The base of a 2.1 kg walking robot's left foot holds the ankle servo and at times carries the whole robot. We need 10,000 a year.

Datum: x outward from the ankle's roll axis, y toward the heel, z up from the floor. The axis runs along y at z = 23.

The servo spans x = -11 to 34.2, y = ±14.5 and z = 10.7 to 35.3. Both y faces have M2 threads at x = 31, z = 14 and 32. Its peak torque is 1.67 N m. Its horn, 18 mm across, turns between the heel-side face and the ankle's fork. The fork's two cheeks, from y = ±18.5 to ±21.5 and rounded to a 13.5 mm radius below the axis, swing 25° each way. A flat lead, 1.5 mm thick, runs beneath the servo and must be gripped at 1.2 mm.

A domed cover sits at z = 8.5 on an oval rim, 81 mm wide about x = 17, from y = -62 to 56. Its bosses end at z = 14, at x = -7 and 41, y = -41 and 38, for 2.2 mm tapping screws driven from below. A 1 mm pad goes underneath. Hard floors, dry rooms.

Seat, ribs and screw wells all belong to one load path, so they are one injection moulding in ABS: a tray with a 2 mm floor, flat below for the pad, and a grid of 1.4 mm ribs inside.

Two upright walls and an end wall enclose the servo's outer end. Four M2 screws go through the walls: 1.7 mm at the lower two, 1.5 mm at the upper two, where the draft has thinned them. If they alone take the 1.67 N m, over their 18 mm spacing, each carries 46 N. Ribs under the case take the weight, and a lower one, at z = 9.5, grips the lead against the servo. The corners at the walls' feet are rounded to 0.9 mm, where they bend.

Four wells lead the cover's screws up to z = 14. Small tabs inside the rim locate the cover. The toe stands out 6.6 mm beyond the cover and is hollowed from below to avoid a thick edge.

CAD program (CadQuery, mm):

```python
"""Sole plate left. A tray that is flat underneath for the pad; its ribs and the seat of the ankle roll servo stand inside the cover."""

import math
import cadquery as cq

ANKLE_Z = 23
WALL = 2
DRAFT = 1
LEAN = 0.6
PLAY = 0.15  # a side, in pockets
COVE = 0.9  # half a wall: the radius in the inside corners between high walls; a servo's chamfer clears it
PASS_D = 2.5
WELL_D = 5
WELL_WALL, WELL_FLOOR = 1.3, 1.6
M2_PASS, M2_SINK = 2.3, 4.6
PINCH = 1.2  # wherever a servo lead is held, it is squeezed to this: by 20 %
SERVO_FAR = 34.2
SERVO_SIDE = 12.3
SERVO_FACE = 14.5
FAR_HOLES = [(31, -9), (31, 9)]
FOOT_X = 17
SOLE_TOP = 8.5
PAD = 1
FOOT_ROWS = [(0, -62, 0, -20, 2.5), (18, -60.5, 3, -19.5, 2.5), (33, -52, 6, -17, 2.6), (39.5, -36, 8, -12, 2.7), (40.5, -12, 8.5, -4, 2.8),
             (40.5, 12, 8.5, 5, 2.8), (39.5, 34, 8, 13, 2.8), (33, 48.5, 6, 18, 2.8), (18, 55, 3, 20, 2.8), (0, 56, 0, 20.5, 2.8)]
WELT, WELT_CORE = 6, 35  # the sole stands out at the toe; half the width of the slot under it
FOOT_SCREWS = [(FOOT_X + x, y) for x in (-24, 24) for y in (-41, 38)]
SOLE_PINCH_X = 14
FOOT_JOINT = 14  # the sole's wells meet the cover's bosses here
SEAT = 1.7


def slope(degrees):
    return math.tan(math.radians(degrees))


def group(parts):
    """All the parts on one stack, to be joined or cut in one go."""
    stack = cq.Workplane()
    for part in parts:
        stack.add(part)
    return stack


def rib(x0, x1, y0, y1, root, tip, draft=LEAN):
    """A wall of that plan at its root, thinning to its tip."""
    return (
        cq.Workplane("XY", origin=((x0 + x1) / 2, (y0 + y1) / 2, root))
        .rect(abs(x1 - x0), abs(y1 - y0))
        .extrude(tip - root, taper=draft)
    )


def block(x0, x1, y0, y1, z0, z1):
    return rib(x0, x1, y0, y1, z0, z1, draft=0)


def cove_section(plane):
    """What rounds the corner between the x and y axes; it reaches into both walls, which lean away by their draft."""
    back, sunk, end = -0.3, -0.025, COVE + 0.1
    bend = sunk + COVE
    middle = bend - COVE * math.sqrt(0.5)
    return (
        cq.Workplane(plane)
        .moveTo(back, back)
        .lineTo(end, back)
        .lineTo(end, sunk)
        .lineTo(bend, sunk)
        .threePointArc((middle, middle), (sunk, bend))
        .lineTo(sunk, end)
        .lineTo(back, end)
        .close()
    )


def cove(start, stop, up=(0, 0, 1)):
    """The cove along a wall's foot, with the wall on the right; up is the normal of the floor."""
    start, up = cq.Vector(*start), cq.Vector(*up)
    along = cq.Vector(*stop) - start
    return cove_section(cq.Plane(start, up.cross(along), along)).extrude(along.Length)


def round_foot(x, y, z, d):
    """The cove round a post that is d across where it stands on z."""
    plane = cq.Plane((x + 0.8 * d / 2, y + 0.6 * d / 2, z), (0.8, 0.6, 0), (0.6, -0.8, 0))
    return cove_section(plane).revolve(360, (-d / 2, 0, 0), (-d / 2, 1, 0))


def pin(x, y, root, tip, d, draft=LEAN):
    """A boss or a hole, d across at its tip; it grows toward its root."""
    return cq.Solid.makeCone(d / 2 + (tip - root) * slope(draft), d / 2, tip - root, cq.Vector(x, y, root))


def well(x, y, root, tip):
    """The tube that leads a screw down to tip."""
    return pin(x, y, root, tip, WELL_D + 2 * WELL_WALL)


def well_bore(x, y, root, tip):
    return group([
        pin(x, y, root, tip - WELL_FLOOR, WELL_D),
        cq.Solid.makeCylinder(PASS_D / 2, 3.2, cq.Vector(x, y, tip - 3)),
    ])


def drawn_in(points, inset):
    """The right half of a symmetric outline, drawn in by inset."""
    ring = [(-points[1][0], points[1][1]), *points, (-points[-2][0], points[-2][1])]
    way = inset * math.copysign(1, points[0][1] - points[-1][1])
    ring = [cq.Vector(*p) for p in ring]
    along = [((b - a).normalized() + (c - b).normalized()).normalized() for a, b, c in zip(ring, ring[1:], ring[2:])]
    return [(x + way * t.y, y - way * t.x) for (x, y), t in zip(points, along)]


def contour(half, z):
    """A closed, symmetric curve through the points of its right half."""
    ring = [*half[::-1], *[(-x, y) for x, y in half[1:-1]]]
    points = [cq.Vector(FOOT_X + x, y, z) for x, y in ring]
    return cq.Wire.assembleEdges([cq.Edge.makeSpline(points, periodic=True, parameters=list(range(len(ring) + 1)))])


def foot_plan(inset, welt, z):
    """The cover's rim drawn in by inset, with the toe drawn out by welt."""
    toe = FOOT_ROWS[0][1]
    return contour([(x, y - welt * max(y / toe, 0) ** 2) for x, y in drawn_in([r[:2] for r in FOOT_ROWS], inset)], z)


SOLE_DECK = PAD + WALL


def sole_body():
    """Upright at its foot, and sloping over the welt to the cover's rim."""
    rows = [(PAD, -0.5, WELT), (SOLE_TOP - 2.4, -0.3, WELT), (SOLE_TOP, 0.1, 0.4)]
    return cq.Workplane(obj=cq.Solid.makeLoft([foot_plan(grow, welt, z) for z, grow, welt in rows], True))


def sole_room():
    rows = [(SOLE_DECK, WALL), (SOLE_TOP + 1, WALL - 0.25)]
    room = cq.Solid.makeLoft([foot_plan(inset, 0, z) for z, inset in rows], True)
    return cq.Workplane(obj=room).edges("<Z").fillet(COVE)


def welt_core():
    """The slot that hollows the welt from below."""
    toe = FOOT_ROWS[0][1]
    band = cq.Solid.makeLoft([foot_plan(inset, WELT, z) for z, inset in ((0, 1.3), (SOLE_TOP - 3.3, 1.5))], True)
    inside = cq.Solid.makeLoft([foot_plan(inset, 0, z) for z, inset in ((-1, 0.2), (SOLE_TOP, -0.1))], True)
    return (
        cq.Workplane(obj=band)
        .cut(cq.Workplane(obj=inside))
        .intersect(rib(FOOT_X - WELT_CORE, FOOT_X + WELT_CORE, toe - 20, 0, 0, SOLE_TOP, DRAFT))
    )


top, side, end = ANKLE_Z + SERVO_SIDE, SERVO_FACE + SEAT + 0.3, SERVO_FAR + PLAY
ribs = [rib(-40, 80, y - 0.7, y + 0.7, PAD, SOLE_TOP - 0.5) for y in (-52, -28, 27, 46)]
ribs += [rib(-40, 80, y - 0.7, y + 0.7, PAD, SOLE_TOP - 2) for y in (-7, 7)]
ribs += [rib(x - 0.7, x + 0.7, -80, 80, PAD, SOLE_TOP - 2.2) for x in (0, 26)]

# the seat of the servo
root = SOLE_DECK - 0.5
seat = (
    block(-8, end + 9, -side - 7, side + 7, SOLE_DECK - 1, SOLE_DECK)
    .union(group(rib(17, end + WALL, s * (SERVO_FACE - 0.1), s * (side + 0.35), root, top) for s in (-1, 1)))
    .union(rib(end - 0.05, end + WALL + 0.25, -side - 0.15, side + 0.15, root, top - 0.5))
    .union(group(rib(x - 0.8, x + 0.8, -SERVO_FACE + 2, SERVO_FACE - 2, root, ANKLE_Z - SERVO_SIDE) for x in (0, 26)))
    .union(rib(SOLE_PINCH_X - 0.8, SOLE_PINCH_X + 0.8, -9, 9, root, ANKLE_Z - SERVO_SIDE - PINCH))
)

# its coves run on into a wall that they meet, and stop just short of a free edge
lean = slope(LEAN)
thin = (SOLE_DECK - root) * lean  # what the draft takes off a wall's side at the deck
front, rear = 17 + thin, end + WALL - thin
inner, outer = SERVO_FACE - 0.1 + thin, side + 0.35 - thin
end_inner, end_outer, end_side = end - 0.05 + thin, end + WALL + 0.25 - thin, side + 0.15 - thin
run_on, short = 0.4, 0.1

coves = [
    cove((end_inner, -inner - run_on, SOLE_DECK), (end_inner, inner + run_on, SOLE_DECK)),
    cove((end_outer, end_side - short, SOLE_DECK), (end_outer, -end_side + short, SOLE_DECK)),
]
for s in (-1, 1):
    for line in (
        [(front + short, outer), (rear - short, outer)],
        [(end_inner + run_on, inner), (front + short, inner)],
        [(front, inner + short), (front, outer - short)],
    ):
        coves.append(cove(*[(x, s * y, SOLE_DECK) for x, y in line][::s]))
    corner = [
        (end_inner + (z - SOLE_DECK) * lean, s * (inner + (z - SOLE_DECK) * lean), z)
        for z in (SOLE_DECK - run_on, top - 0.5 - short)
    ]
    coves.append(cove(*corner[::s], up=(0, -s, lean)))
    for x, half in ((0, SERVO_FACE - 2), (26, SERVO_FACE - 2), (SOLE_PINCH_X, 9)):
        foot, reach = x + s * (0.8 - thin), s * (half - thin - short)
        coves.append(cove((foot, reach, SOLE_DECK), (foot, -reach, SOLE_DECK)))
seat = seat.union(group(coves))

# the tray
post_d = WELL_D + 2 * WELL_WALL + 2 * (FOOT_JOINT - SOLE_DECK) * lean
sole = (
    sole_body()
    .cut(sole_room().cut(group(ribs)))
    .union(group(well(x, y, SOLE_DECK - 1, FOOT_JOINT) for x, y in FOOT_SCREWS))
    .union(group(round_foot(x, y, SOLE_DECK, post_d) for x, y in FOOT_SCREWS))
    .union(seat)
)
places = [(s, y) for s in (-1, 1) for y in (-18, 18)]
sole = sole.union(group(rib(FOOT_X + s * 36.6, FOOT_X + s * 38.2, y - 4, y + 4, root, SOLE_TOP + 1.5) for s, y in places))  # locate the cover
sole = sole.union(group(block(FOOT_X + s * 37.6, FOOT_X + s * 39, y - 3.8, y + 3.8, root, SOLE_TOP - 0.2) for s, y in places))
sole = sole.cut(group([welt_core(), *(well_bore(x, y, 0, FOOT_JOINT) for x, y in FOOT_SCREWS)]))

# the servo's screws
for s in (-1, 1):
    for y, d in ((SERVO_FACE + SEAT, M2_SINK), (SERVO_FACE - 1, M2_PASS)):
        holes = cq.Workplane("XZ", origin=(0, s * y, ANKLE_Z)).pushPoints(FAR_HOLES).circle(d / 2).extrude(-s * (20 - y))
        sole = sole.cut(holes)

result = sole
```
